A person driving a truck by hand walks behind its drive end and wants a rail at thigh height on this side. When the truck drives itself, the rail hangs folded against the body.

From the truck's middle, in mm:
- It turns with a hollow cross shaft, 32 diameter, 724 above the floor, ending 292 out. A 14 diameter hole crosses it 274 out, upright while the rail hangs folded. A clamp on the shaft reaches 100 out.
- The body is 356 to the side, with a rounded rear corner of about 200 radius. Low down, straight below the shaft, its side is still about 304 out.
- Side guards reach 451 out; stay within them.
- Raised by 80°, the rail protects at least 400 behind the shaft.
- Someone may lean on it sideways with 300 N at its end.
- No sharp end toward the person. 40 a year for this side.

One bent tube makes pivot, rail and end without a weld. I take 38 × 2.5 mm tube in S235, whose 33 mm bore slides over the shaft. It overlaps the shaft by 191 mm, and a 14 mm cross hole takes a pin through both.

The first bend turns the tube down 350 mm out, clear of the body and inside the guards. After a 360 mm straight, a half-turn brings it back in a loop, so the far end is a smooth curve. The loop reaches about 490 mm from the shaft. It is turned 44° toward the truck's middle, so that it follows the rounded corner when folded. A last 55° bend precedes the short end.

A 300 N push at the loop gives 142 Nm, or 61 MPa in the plain tube. The cross hole is the weakest place: with the rail raised it lies in the most stressed sides and halves the tube's second moment, to 22,600 mm⁴. That makes about 111 MPa in the section that remains, still under half of the steel's 235 MPa yield. All bends share a 57 mm radius, one and a half diameters, so one mandrel tool makes the whole piece.

The model, in build123d:

```python
"""Near restraint."""

import math
from functools import cache
from build123d import *

RESTRAINT_Y = 350
RESTRAINT_D = 38
RESTRAINT_R = 57
RESTRAINT_LEAN = 5
RESTRAINT_RUNS, RESTRAINT_TWIST, RESTRAINT_RETURN, RESTRAINT_PIN_Y = (360, 150, 55), 44, 55, 274
RESTRAINT_START = 100.5
UNDER = (Align.CENTER, Align.CENTER, Align.MAX)


def sin(angle):
    return math.sin(math.radians(angle))


def cos(angle):
    return math.cos(math.radians(angle))


def holes(d, points):
    """Round holes in the open sketch."""
    with Locations(*points):
        Circle(d / 2, mode=Mode.SUBTRACT)


def drill(d, depth, places):
    """Holes in the open part, each from its place down that place's z."""
    with Locations(*places):
        Cylinder(d / 2, depth, align=UNDER, mode=Mode.SUBTRACT)


RESTRAINT_DOWN = Vector(-sin(RESTRAINT_LEAN), 0, -cos(RESTRAINT_LEAN))


def restraint_moves(s):
    """Feed, bend angle and the way of each bend, from the cross shaft outward."""
    inward = Vector(-cos(RESTRAINT_LEAN) * cos(RESTRAINT_TWIST), -s * sin(RESTRAINT_TWIST), sin(RESTRAINT_LEAN) * cos(RESTRAINT_TWIST))
    return [(RESTRAINT_Y - RESTRAINT_R - RESTRAINT_START, 90, RESTRAINT_DOWN), (RESTRAINT_RUNS[0], 180, inward), (RESTRAINT_RUNS[1], RESTRAINT_RETURN, -inward)]


def restraint_path(s):
    here, way, path = Vector(0, s * RESTRAINT_START, 0), Vector(0, s, 0), []
    for feed, angle, toward in restraint_moves(s):
        path.append(Edge.make_line(here, here := here + way * feed))
        arc = [here + (way * sin(a) + toward * (1 - cos(a))) * RESTRAINT_R for a in (0, angle / 2, angle)]
        path.append(Edge.make_three_point_arc(*arc))
        here, way = arc[-1], way * cos(angle) + toward * sin(angle)
    return [*path, Edge.make_line(here, here + way * RESTRAINT_RUNS[2])]


@cache
def make_restraint(s):
    """A side restraint, folded down; origin in the middle of the cross shaft."""
    with BuildPart() as part:
        with BuildSketch(Plane((0, s * RESTRAINT_START, 0), z_dir=(0, s, 0))):
            Circle(RESTRAINT_D / 2)
            holes(RESTRAINT_D - 5, [(0, 0)])
        sweep(path=Wire(restraint_path(s)))
        drill(14, 44, [Pos(0, s * RESTRAINT_PIN_Y, 22)])
    return part.part


result = make_restraint(-1)
```
